Design the sliding nut that anchors a solar module's clamp in its roof rail. All depths are below the rail's top face.

The rail is a channel 24.5 mm wide inside, open at both ends, with an 18.5 mm slot along its top. The lips beside the slot are 2 mm thick at the walls. Their undersides slope down toward the slot at 15°, as far as 9.75 mm from the centreline. The module's frame lies across the top face, so nothing may stand above it.

A stainless M8 x 1.25 cap screw enters from above, and its tip reaches a depth of 14 mm. It is tightened to 8 N·m and pulls with 5 kN; the nut gets no spanner. Slackened by two turns, the nut must slide over roof screw heads whose tops lie 15.2 mm deep.

It stays outdoors, wet at times, for 20 years. Yearly need: 100,000, cheaply made.

With no spanner on it, the nut has to be held by the rail. A raised neck 17.8 mm wide and 20 mm long stands in the slot and can turn only a degree or two. The body is 23.8 mm wide, so there is 0.35 mm of play a side throughout.

The shoulders slope at 15° to match the lips. Under load they draw the channel's walls inward, where flat shoulders would let them spread. They bear over about 1.4 mm a side, at about 90 MPa.

The nut is 9 mm high, which leaves about 8 mm of full thread under a small lead-in countersink, one diameter. Its top stays 0.5 mm below the rail's face. Its underside is 9.5 mm deep, or 12 after two turns, clear of the roof screws.

It is a constant section, so I extrude it in 6061-T6, saw, drill and tap it. It stays bare, since anodising would tighten the thread; corrosion against the stainless screw needs testing.

CAD program (FreeCAD, mm):

```python
"""Channel nut, as it sits when tight: z = 0 is at the lips' root, 2 mm below the rail's top face."""

from math import radians, tan
import FreeCAD as App
import Part
from FreeCAD import Vector

EDGE_R = 0.4  # corners of the extrusions
RAIL_W = 27.5
RAIL_WALL = 1.5
CHANNEL_W = RAIL_W - 2 * RAIL_WALL
SLOT_W = 18.5
HOOK_ANGLE = 15
SCREW_D = 8
NUT_PLAY = 0.35  # a side
NUT_L, NUT_SHOULDER_H, NUT_NECK_H, NUT_BEVEL = 20, 7.5, 1.5, 4
NUT_W = CHANNEL_W - 2 * NUT_PLAY
NUT_NECK_W = SLOT_W - 2 * NUT_PLAY
NUT_SINK_D = 8.6  # leads the screw in


def hook_drop(x):
    """How far the seat of nut and lip lies under the lip's root, at x from the rail's middle."""
    return (CHANNEL_W / 2 - x) * tan(radians(HOOK_ANGLE))


side, neck = NUT_W / 2, NUT_NECK_W / 2
half = [(side - NUT_BEVEL, -NUT_SHOULDER_H), (side, NUT_BEVEL - NUT_SHOULDER_H),
        (side, -hook_drop(side)), (neck, -hook_drop(neck)), (neck, NUT_NECK_H)]
outline = half + [(-x, z) for x, z in reversed(half)]
points = [Vector(x, -NUT_L / 2, z) for x, z in outline]
section = Part.Face(Part.makePolygon(points + points[:1]))
nut = section.extrude(Vector(0, NUT_L, 0))

# the edges along the nut are the only ones centred on y = 0
nut = nut.makeFillet(EDGE_R, [e for e in nut.Edges if abs(e.CenterOfMass.y) < 0.01])

hole = Part.makeCylinder(SCREW_D / 2, NUT_SHOULDER_H + NUT_NECK_H + 2,
                         Vector(0, 0, -NUT_SHOULDER_H - 1))  # M8-6H
sink_h = (NUT_SINK_D - SCREW_D) / 2  # 90 degree countersink
sink = Part.makeCone(SCREW_D / 2, NUT_SINK_D / 2, sink_h, Vector(0, 0, NUT_NECK_H - sink_h))
nut = nut.cut(hole).cut(sink)

result = nut
Part.show(result)
```
